Welding wire leaves a robot's spool and enters a flexible conduit. This part holds the conduit's end fitting out in front of the spool. Positions are from the centre of its screw pattern on the spool's carrier plate.

- It mounts on the plate's back face, on four M5 threads, 24 mm apart along the arm and 20 mm across.
- The fitting's axis runs forward, parallel to the plate, and 68 mm from that back face toward the spool's side. Its seat is 252 mm forward.
- The wire is live. The fitting therefore sits in an insulating bush that needs a 22 mm hole and a flat seat 32 mm across.
- The fitting clamps a wall of up to 8 mm. The conduit enters its front end, 46 mm ahead of the seat.
- People will grab the conduit: allow 200 N at the fitting, square to the plate, without a lasting bend.
- Volume: 400 a year.

A flat strip with one bend reaches both places: it runs forward along the plate's back, then turns 90° outward to face the fitting. I make it 40 mm wide, which leaves 4 mm round the bush's 32 mm seat, and 6 mm thick, inside the fitting's 8 mm grip.

The grab load settles thickness and steel. The conduit pulls at the fitting's front end, 252 + 46 - 12 = 286 mm from the nearer screws, so 200 N gives 57 N m. Between the two 5.5 mm holes and the edges 29 mm of width remains, with a section modulus of 29 x 6²/6 = 174 mm³. The stress is 329 MPa. S235 would stay bent; S355 holds, with a factor of only 1.08. A 4 mm strip would see over 700 MPa and fail in either.

The strip is laser cut with its four screw holes and the 22 mm outlet hole, bent to a 10 mm inside radius and powder coated.

The model, in build123d:

```python
"""Outlet arm. The origin is the middle of the strip's rear end, on the face that lies against the plate, 56 mm behind the centre of the screw pattern; x runs forward, z toward the spool's side."""

import math
from itertools import product as pairs
from typing import NamedTuple
from build123d import *

PITCH = {3: 0.5, 4: 0.7, 5: 0.8, 6: 1, 8: 1.25, 10: 1.5, 12: 1.75, 16: 2}
TAP_DRILL = {3: 2.5, 4: 3.3, 5: 4.2, 6: 5, 8: 6.8, 10: 8.5, 12: 10.2, 16: 14}
CLEAR = {3: 3.4, 4: 4.5, 5: 5.5, 6: 6.6, 8: 9, 10: 11, 12: 13.5, 16: 18}
ACROSS = {"X": Plane.YZ, "Y": Plane.XZ, "Z": Plane.XY}


class Round(NamedTuple):
    u: float
    v: float
    d: float


class Holes(NamedTuple):
    """Holes whose mouths lie at the points and look toward way; d is the thread's size in a tapped hole."""
    name: str
    way: str
    at: list
    d: float
    depth: float
    kind: str = "through"  # through, tapped, tapped through, reamed or spot
    seat: tuple = None  # counterbore: diameter, depth


def point(axis, u, v, s):
    return {"X": (s, u, v), "Y": (u, s, v), "Z": (u, v, s)}[axis[-1]]


def toward(way):
    return Vector(point(way, 0, 0, -1 if way[0] == "-" else 1))


def grid_of(axis, s, us, vs):
    return [point(axis, u, v, s) for u, v in pairs(us, vs)]


def both(size, middle=0):
    return middle - size, middle + size


def sketch(shape, plane=Plane.XY):
    with BuildSketch() as drawn:
        if isinstance(shape, Round):
            with Locations((shape.u, shape.v)):
                Circle(shape.d / 2)
        else:
            with BuildLine():
                ends = []
                for before, corner, after in zip([shape[-1], *shape], shape, [*shape[1:], shape[0]]):
                    at, r = Vector(corner[:2]), corner[2] if len(corner) > 2 else 0
                    back, on = (Vector(before[:2]) - at).normalized(), (Vector(after[:2]) - at).normalized()
                    half = math.radians(back.get_angle(on)) / 2
                    ends.append((at + back * (r / math.tan(half)), at + on * (r / math.tan(half))))
                    if r:
                        ThreePointArc(ends[-1][0], at + (back + on).normalized() * (r / math.sin(half) - r), ends[-1][1])
                for (_, start), (end, _) in zip(ends, [*ends[1:], ends[0]]):
                    if (end - start).length > 1e-6:
                        Line(start, end)
            make_face()
    face = drawn.face()
    return plane * (face if face.normal_at().Z > 0 else -face)


def prism(axis, shape, s0, s1, mode=Mode.ADD):
    plane = ACROSS[axis[-1]]
    return extrude(sketch(shape, plane).moved(Location(point(axis, 0, 0, s0))), abs(s1 - s0), dir=point(axis, 0, 0, math.copysign(1, s1 - s0)), mode=mode)


def turned(axis, profile, centre=(0, 0), mode=Mode.ADD):
    """Revolves corners (radius, place on the axis) about the axis through centre."""
    along, out = Vector(point(axis, 0, 0, 1)), Vector(point(axis, 1, 0, 0))
    plane = Plane(point(axis, *centre, 0), x_dir=out, z_dir=out.cross(along))
    return revolve(sketch(profile, plane), Axis(plane.origin, along), mode=mode)


def strip(path, t, r=None):
    """The section of a bent sheet whose left face follows path; bends have the inner radius r."""
    r, left, right = r or t, [], []
    for k, at in enumerate(map(Vector, path)):
        ways = [(Vector(b) - Vector(a)).normalized() for a, b in zip(path[max(k - 1, 0):k + 1], path[max(k, 1):k + 2])]
        normals = [Vector(w.Y, -w.X) for w in ways]
        shift = (normals[0] + normals[-1]) * (t / (1 + normals[0].dot(normals[-1])))
        turn = ways[0].cross(ways[-1]).Z
        inner, outer = (r, r + t) if turn > 0 else (r + t, r)
        left.append((at.X, at.Y, inner if abs(turn) > 1e-6 else 0))
        right.append(((at + shift).X, (at + shift).Y, outer if abs(turn) > 1e-6 else 0))
    return left + right[::-1]


def drilled_depth(holes):
    """To the end of the drill's full diameter."""
    return holes.depth + {"tapped": 2 * PITCH.get(holes.d, 0), "reamed": 1}.get(holes.kind, 0)


def drill(*groups, over=0):
    for holes in groups:
        r, deep = holes.d / 2, drilled_depth(holes)
        mouth = [(holes.seat[0] / 2, over), (holes.seat[0] / 2, -holes.seat[1]), (r, -holes.seat[1])] if holes.seat else [(r, over)]
        core = TAP_DRILL[holes.d] / 2 if holes.kind == "tapped" else r - 0.1
        tip = [(core, -holes.depth), (core, -deep), (0, -deep - 0.6 * core)] if deep > holes.depth else [(0, -deep)]
        cutter = turned("Z", [(0, over), *mouth, (r, -holes.depth), *tip], mode=Mode.PRIVATE)
        add([Plane(at, z_dir=toward(holes.way)) * cutter.solid() for at in holes.at], mode=Mode.SUBTRACT)


LINER_HOLE = 22
ARM_STRIP_T = 6
OUTLET_L = 302
OUTLET_W = 40
OUTLET_REACH = 68
OUTLET_HOLES = Holes("outlet arm screws", "-Z", grid_of("Z", -ARM_STRIP_T, (44, 68), both(10)), CLEAR[5], ARM_STRIP_T)

with BuildPart() as arm:
    prism("Y", strip([(0, 0), (OUTLET_L, 0), (OUTLET_L, OUTLET_REACH + 22)], ARM_STRIP_T, 10), *both(OUTLET_W / 2))
    drill(OUTLET_HOLES, Holes("outlet", "+X", [(OUTLET_L + ARM_STRIP_T, 0, OUTLET_REACH)], LINER_HOLE, ARM_STRIP_T))

result = arm.part
```
